Where the cable harness leaves a robot's turret for the moving arm, it must be held, so that one loop's movement doesn't pull on the next.

- The harness, 23 mm thick, sits in a split rubber bush: 34 mm outside, with a collar of 40 mm.
- The bush's axis is the datum and stands square to the turret's flat side face.
- That face has two M6 threads, 10 mm deep, at x = ±12, 64 mm below the axis. Round the axis itself there is only air.
- The loops pull with up to 50 N along the axis.
- Cables hang beside the part and rub on its outline.
- 60 a year; indoor, dusty.

The bush needs a hole in mid-air, 64 mm above its fixing. A flat tongue of 3.04 mm mild steel does that, cut by laser in one piece, tumbled and zinc-plated.

I make it 54 mm wide. That leaves 10 mm round the 34 mm hole, and 7 mm beyond the bush's collar. The upper corners have a 24 mm radius, so the cables beside it meet a curve.

It is weakest at the two screw holes. There 50 N × 64 mm = 3.2 N m bends a section of 54 − 2 × 6.6 = 40.8 mm, 3.04 mm thick: about 51 MPa, well under the steel's 235 MPa. The plate ends 10 mm below the screws.

CAD program (build123d, mm):

```python
"""Harness plate. Its bush grips the harness where that leaves the turret."""

import math
from types import SimpleNamespace as Sizes
from build123d import *

PANEL = 3.04
CLEAR = {2.5: 2.9, 3: 3.4, 4: 4.5, 5: 5.5, 6: 6.6, 8: 9, 10: 11, 12: 13.5, 16: 18}
HARNESS_PLATE = Sizes(x=-24, z=352, d=54, hole=34, drop=64, screws=24)  # on the turret's side, between the loops of J1 and J2
DOWN = (Align.CENTER, Align.CENTER, Align.MAX)
CUT = Mode.SUBTRACT


def spots(place, points):
    return [place * Pos(*p) for p in points]


def pair(place, apart):
    return spots(place, [(-apart / 2, 0), (apart / 2, 0)])


def lifted(places, by):
    return [p * Pos(0, 0, by) for p in places]


def outline(points):
    """A face through corners (x, y), or (x, y, radius) where they are rounded."""
    if sum(a[0] * b[1] - a[1] * b[0] for a, b in zip(points, [*points[1:], points[0]])) < 0:
        points = points[::-1]
    turns = []
    for k, point in enumerate(points):
        here, before, after = (Vector(*p[:2]) for p in (point, points[k - 1], points[(k + 1) % len(points)]))
        a, b = (before - here).normalized(), (after - here).normalized()
        radius, half = point[2] if len(point) > 2 else 0, math.radians(a.get_angle(b)) / 2
        run = radius / math.tan(half)
        turns.append((here + a * run, here + (a + b).normalized() * (radius / math.sin(half) - radius), here + b * run) if radius else (here, None, here))
    edges = []
    for (start, middle, end), following in zip(turns, [*turns[1:], turns[0]]):
        edges += [Edge.make_three_point_arc(start, middle, end)] if middle is not None else []
        edges += [Edge.make_line(end, following[0])] if (following[0] - end).length > 1e-6 else []
    return Face(Wire(edges))


def pad(place, points, depth, mode=Mode.ADD, both=False, taper=0):
    """Extrudes an outline from a work plane."""
    extrude(place * outline(points), amount=depth, both=both, taper=taper, mode=mode)


def drill(places, d, depth):
    with Locations(*places):
        Cylinder(d / 2, depth, align=DOWN, mode=CUT)


def flat_plate(points, t, *holes):
    """A cut plate on z = 0; each set of holes is (places on its top, diameter)."""
    with BuildPart() as plate:
        pad(Location(), points, t)
        for places, d in holes:
            drill(places, d, t)
    return plate.part


HARNESS_SCREWS = pair(Pos(0, -HARNESS_PLATE.drop), HARNESS_PLATE.screws)

s, top = HARNESS_PLATE, Pos(0, 0, PANEL)

result = flat_plate([(-s.d / 2, -s.drop - 10, 6), (s.d / 2, -s.drop - 10, 6), (s.d / 2, s.d / 2, 24), (-s.d / 2, s.d / 2, 24)], PANEL, ([top], s.hole), (lifted(HARNESS_SCREWS, PANEL), CLEAR[6]))
```
